Background: a robot's controller sits under a sheet hood and is reached through an opening in the hood's flat top. The opening needs a cover.

From the opening's centre:

- Opening 180 mm along the robot and 210 mm across it.
- M4 threads in the hood at ±98 mm along and ±105 mm across.
- The flat top ends 118 mm to the left, where the hood bends down.
- The controller's top is 81 mm below the hood.
- People lean on it: allow 200 N by hand.
- Drips from above should not fall straight in.
- Removed with a hex key for service; no sharp edges.
- 20 a year.

A flat plate over the opening is enough. It is laser cut from 2 mm 5052 sheet, tumbled to take off the edges, and anodised. At 212 × 230 mm it laps the hood by 16 mm on two sides and 10 mm on the other two, and stays 3 mm short of the bend.

Take the lid as a simple strip across the 180 mm span with 200 N in the middle: 9 Nm on 153 mm³ is 59 MPa, and it sags about 2 mm, far from the controller. Folded edges would add nothing it needs. Four 4.5 mm holes take the M4 screws, and the corners are rounded to 8 mm.

CAD program (CadQuery, mm):

```python
"""Lid."""

import cadquery as cq

CLEAR = {2.5: 2.9, 3: 3.4, 4: 4.5, 5: 5.5, 6: 6.6, 8: 9, 12: 12.5}
SHEET = 2
LID = (212, 230)
LID_SCREWS = (196, 210)


def make_lid():
    return (
        cq.Workplane("XY")
        .rect(*LID)
        .extrude(SHEET)
        .edges("|Z")
        .fillet(8)
        .faces(">Z")
        .workplane(origin=(0, 0, SHEET))
        .rect(*LID_SCREWS, forConstruction=True)
        .vertices()
        .hole(CLEAR[4])
    )


result = make_lid()
```
